Design the piece that joins a bought wheel to its driven shaft on a 650 kg skid-steered carrier. Measure along the shaft from the face it is pushed against, outward positive, mm.

- Shaft seat: 38.05 diameter, ending at 34.5, with two opposed keys 10 wide and 32 long, round ended, 3 proud.
- A washer 56 across and a locknut clamp it from outside.
- Wheel disc: 4 thick, inner face at 20.5, centre hole 60.3, four M12 bolts on a 110 circle.
- The bearing housing, 87 across, ends at -3.5. Inside the rim there is room for 170 diameter.
- Torque: up to 500 N m, when one wheel takes its motor's whole peak. Wheel load: 3.2 kN, and 2.6 kN sideways at the tyre's 240 radius.
- Mud and hosing.
- 1,200 a year.

Torque in through keys and out through bolts calls for a steel that resists crushing, so C45: turned, drilled, tapped, then broached for two keyways.

With 500 N m each key pushes with 500 / (2 x 0.019) = 13.2 kN on a flat 22 long and 3 high, about 200 MPa. One key alone would see 400. The 38 bore is also a press fit on the 38.05 seat.

The hub is 35.5 long, 1 more than the seat, so the nut clamps the hub and not the shaft's step. Its nose tapers to 56 to match the washer.

The flange is 136 across and 12 thick, which gives the M12 threads one diameter of depth. Skidding adds 2.6 kN x 240 mm = 624 N m, or up to 624 / (2 x 0.055) = 5.7 kN on each bolt as it passes the top or bottom of its circle. Its face lies at 20.5, and a 60 spigot centres the wheel. Four 25 mm holes between the bolts save about 185 g.

CAD program (CadQuery, mm):

```python
"""Hub."""

import cadquery as cq

THIN = 1.52
DISC_X = 380
WHEEL_PCD = 110
SPIGOT_D = 60
BEARING = (35, 72, 17)  # 6207
HUB_SEAT_D = 38
KEY_W = 10
KEYWAY_DEPTH = 3.3
INNER_BEARING_X = 236
BEARING_SPAN = 90
OUTER_BEARING_X = INNER_BEARING_X + BEARING_SPAN
COLLAR_X, COLLAR_L = OUTER_BEARING_X + BEARING[2], 15
HUB_X, HUB_END = COLLAR_X + COLLAR_L + THIN, 395
HUB_FLANGE = (136, 12)
HUB_BOSS_D = 64
HUB_NOSE_D = 56
HUB_WINDOW_D, HUB_WINDOW_PCD = 25, 100  # between the wheel bolts, for lightness


def stations(origin, *points):
    """(diameter, x) along the axle as (radius, z) from the origin."""
    return [(d / 2, x - origin) for d, x in points]


def bore(diameter, length, lead=0.8):
    """A plain bore with a lead-in at each end, from its far end back."""
    return [(diameter / 2 + lead, length), (diameter / 2, length - lead), (diameter / 2, lead), (diameter / 2 + lead, 0)]


def keyways(diameter, length):
    return cq.Workplane("XY").box(diameter + 2 * KEYWAY_DEPTH, KEY_W, length, centered=(True, True, False))


HUB_BACK_X = DISC_X - HUB_FLANGE[1]
HUB_INNER = stations(HUB_X, (HUB_BOSS_D - 1, HUB_X), (HUB_BOSS_D, HUB_X + 0.5), (HUB_BOSS_D, HUB_BACK_X - 3), (HUB_BOSS_D + 6, HUB_BACK_X), (HUB_FLANGE[0] - 2, HUB_BACK_X), (HUB_FLANGE[0], HUB_BACK_X + 1))
HUB_OUTER = stations(HUB_X, (HUB_FLANGE[0], DISC_X - 1), (HUB_FLANGE[0] - 2, DISC_X), (SPIGOT_D, DISC_X), (SPIGOT_D, DISC_X + 6), (HUB_NOSE_D, HUB_END))

hub = (
    cq.Workplane("XZ")
    .polyline(HUB_INNER + HUB_OUTER + bore(HUB_SEAT_D, HUB_END - HUB_X))
    .close()
    .revolve(360, (0, 0, 0), (0, 1, 0))
    .cut(keyways(HUB_SEAT_D, HUB_END - HUB_X))
)

flange_back = cq.Workplane("XY", origin=(0, 0, HUB_BACK_X - HUB_X))
bolt_holes = flange_back.polarArray(WHEEL_PCD / 2, 45, 360, 4).circle(6).extrude(HUB_FLANGE[1])  # M12
windows = flange_back.polarArray(HUB_WINDOW_PCD / 2, 0, 360, 4).circle(HUB_WINDOW_D / 2).extrude(HUB_FLANGE[1])

result = hub.cut(bolt_holes).cut(windows)
```
